- Lower of two frame plates, 40 mm apart, in a drone; 500 yearly.
- Datum: rotors' midpoint, x forward. Covers leave x −183 to 348, y ±103, narrowing in a straight line from x 265 to y ±47 at x 348, but are open at the arm roots.
- Arm roots (220, ±90), (−164, ±90): M4 bolts at 2 and −12 along, ±19 across, a line 67° outward from the x-axis (from forward at the front roots, from backward at the rear ones); 3 mm dowels −6 along, ±13.5 across the arm (61° front, 125° rear). Each arm brings 44 N m.
- M3 screws: posts (−52.5/95.5/172.5, ±99), (−179, ±49.5); rails (−122/−58, ±43); keel (−150/−60, 0); arches (20.5/35.5, ±95), tongues 8 × 8 at (28, ±95); servo (51, −30/22); nose (258, ±30); radar (−172, ±25); tray (−72, ±19); inertial board 26 × 38 round (−130, 0); lidar 30 × 44 round (300, 0).
- M3 threads: power board 94 × 84 round (68, 0); belly (122/232, ±48).
- Cables: (−2, ±43), (142, 0), (236, 0), (236, −26).

With the plates 40 mm apart, an arm's 44 N m reaches this one as an in-plane force of about 1.06 kN. Even if the two 3 mm dowels took it alone, on the 1.1 mm where they bear at full width, that would be 160 MPa of bearing pressure, so thin 7075 is enough and saves mass over a softer alloy.

Everything here is an outline and holes, which suits one flat laser cut, with no bends to upset the hole positions. The outline swells into lobes round the arm roots and otherwise stays just inside the covers.

Bolts get 4.5 mm holes, because the dowels do the locating, in 3.1 mm holes. Where a thread is needed I cut 4.2 mm holes for pressed-in nuts and standoffs, since 1.52 mm is too thin to tap well. The arches' tongues pass through slots with about half a millimetre of play. Cables go through five 20 mm holes that take rubber grommets.

CAD program (CadQuery, mm):

```python
"""Lower plate."""

from math import atan2, cos, degrees, radians, sin, sqrt, tan
import cadquery as cq

GEAR_X = 28  # middle of landing gear, clamp and box
ROOT_X, ROOT_Y = 192, 90  # arm roots and leg tops, from that middle
SKID_X, SKID_Y = 276, 289
AZIMUTH = {"front": 61, "rear": 125}
WALL = 2
M3_CLEAR = 3.4
M4_CLEAR = 4.5
M3_CLINCH = 4.2
PLATE_T = 1.52
HULL_Y, PLATE_Y, TAIL_X = 105, 102.5, -183
POST_T = 7.938
POST_AXIS = -3.5
POST_SIDE = 4
SIDE_SCREWS_X, TAIL_SCREW_Y = (-45, 103, 180), 57
PARTITION_SCREWS_X = (-150, -60)
GROMMETS = [(-2, -43), (-2, 43), (142, 0), (236, 0), (236, -26)]
ROOT_BOLTS = [(2, -19), (2, 19), (-12, 19), (-12, -19)]  # along and across the leg's lean
DOWELS = [(-6, 13.5), (-6, -13.5)]
DOWEL_D = 3
EAVE = 100
CHEEK_X, CHEEK_Y, CHEEK_ANGLE = 265, 103.5, 34
NOSE = [(-19.5, 348), (22, 357), (EAVE, 347)]  # height and front face
BELT_X = (-137, 194)
BELLY_SCREWS = [(x, y) for x in (122, 232) for y in (-48, 48)]
LIDAR_X = 300
RAIL_X = -90
RAIL_PITCH = 64
BATT_Y = 43
CRANK_R = 16
LINK_L = 79
OVER_CENTRE = 5
HOOK_Y = CRANK_R * cos(radians(OVER_CENTRE)) + sqrt(LINK_L ** 2 - (CRANK_R * sin(radians(OVER_CENTRE))) ** 2)
ARCH_T = 7.94
ARCH_SCREW = 7.5
ARCH_TONGUE = 8
SERVO_FOOT = [(51, -30), (51, 22)]
POWER_AT = (68, 0)
POWER_HOLES = (94, 84)
FLIGHT_AT = [(-72, 19), (-72, -19)]
IMU_AT = (-130, 0)
IMU_HOLES = (26, 38)
BRACKET_FOOT = [(258, -30), (258, 30)]
LIDAR_HOLES = (30, 44)
TAIL_RADAR_X = -172
TAIL_RADAR_PITCH = 50
GROMMET_HOLE = 20  # hole in the panel


def polar(r, angle, about=(0, 0)):
    return about[0] + r * cos(radians(angle)), about[1] + r * sin(radians(angle))


def turned(point, angle, about=(0, 0)):
    return polar(point[1], angle + 90, polar(point[0], angle, about))


def slope(length, angle):
    return length * tan(radians(angle))


def grid(pitch, about=(0, 0)):
    return [(about[0] + a * pitch[0] / 2, about[1] + b * pitch[1] / 2) for a, b in ((-1, -1), (1, -1), (1, 1), (-1, 1))]


def both_sides(half):
    """A symmetric outline from its left half."""
    return half + [(x, -y, r) for x, y, r in reversed(half)]


SIDES = (1, -1)
LEG_AZIMUTH = degrees(atan2(SKID_Y - ROOT_Y, SKID_X - ROOT_X))  # front left, from top to foot


def root_bolts(end):
    """The leg socket's bolts, along and across a left arm."""
    lean = LEG_AZIMUTH if end == "front" else 180 - LEG_AZIMUTH
    return [turned(bolt, lean - AZIMUTH[end]) for bolt in ROOT_BOLTS]


def root_at(end):
    return GEAR_X + (ROOT_X if end == "front" else -ROOT_X), ROOT_Y


def by_root(end, point):
    return turned(point, AZIMUTH[end], root_at(end))


POST_SCREWS = [(x - POST_SIDE + POST_AXIS, s * (HULL_Y - WALL - POST_T / 2)) for x in SIDE_SCREWS_X for s in SIDES]
POST_SCREWS += [(TAIL_X + POST_T / 2, s * (TAIL_SCREW_Y - POST_SIDE + POST_AXIS)) for s in SIDES]
FRAME_BOLTS = [(x, s * y) for end in AZIMUTH for x, y in (by_root(end, bolt) for bolt in root_bolts(end)) for s in SIDES]
FRAME_DOWELS = [(x, s * y) for end in AZIMUTH for x, y in (by_root(end, dowel) for dowel in DOWELS) for s in SIDES]
RAIL_SCREWS = grid((RAIL_PITCH, 2 * BATT_Y), (RAIL_X, 0))
KEEL_SCREWS = [(x, 0) for x in PARTITION_SCREWS_X]
ARCH_SCREWS = grid((2 * ARCH_SCREW, 2 * HOOK_Y), (GEAR_X, 0))
TAIL_RADAR_SCREWS = [(TAIL_RADAR_X, s * TAIL_RADAR_PITCH / 2) for s in SIDES]
TONGUES = [(GEAR_X, s * HOOK_Y) for s in SIDES]
STANDOFFS = grid(POWER_HOLES, POWER_AT)


def plate(edge, thickness, holes):
    """A flat piece: its outline of corners (x, y, radius), and its round holes by diameter."""
    part = cq.Workplane("XY").polyline([(x, y) for x, y, r in edge]).close().extrude(thickness)
    for x, y, r in edge:
        part = part.edges("|Z").edges(cq.selectors.NearestToPointSelector((x, y, thickness / 2))).fillet(r)
    for d, spots in holes.items():
        part = part.faces(">Z").workplane(origin=(0, 0, 0)).pushPoints(spots).hole(d)
    return part


def frame_plan(front):
    lobes = {end: [(*by_root(end, (12, v)), 5) for v in (27, -27)] for end in AZIMUTH}
    return both_sides([(TAIL_X, 68, 4), *lobes["rear"], (BELT_X[0] - 1, PLATE_Y, 2), (BELT_X[1] + 1.5, PLATE_Y, 2), lobes["front"][0], (225, PLATE_Y, 4), *front])


screws = POST_SCREWS + RAIL_SCREWS + KEEL_SCREWS + ARCH_SCREWS + SERVO_FOOT + BRACKET_FOOT + TAIL_RADAR_SCREWS
screws += FLIGHT_AT + grid(IMU_HOLES, IMU_AT) + grid(LIDAR_HOLES, (LIDAR_X, 0))
chin = NOSE[0][1] - 1
nose = [(CHEEK_X, PLATE_Y, 10), (chin, CHEEK_Y - 1 - slope(chin - CHEEK_X, CHEEK_ANGLE), 14)]
holes = {M4_CLEAR: FRAME_BOLTS, M3_CLEAR: screws, M3_CLINCH: STANDOFFS + BELLY_SCREWS, GROMMET_HOLE: GROMMETS, DOWEL_D + 0.1: FRAME_DOWELS}

windows = (
    cq.Workplane("XY")
    .pushPoints(TONGUES)
    .rect(ARCH_TONGUE + 0.6, ARCH_T + 0.5)
    .extrude(PLATE_T)
    .edges("|Z")
    .fillet(0.4)
)

result = plate(frame_plan(nose), PLATE_T, holes).cut(windows)
```
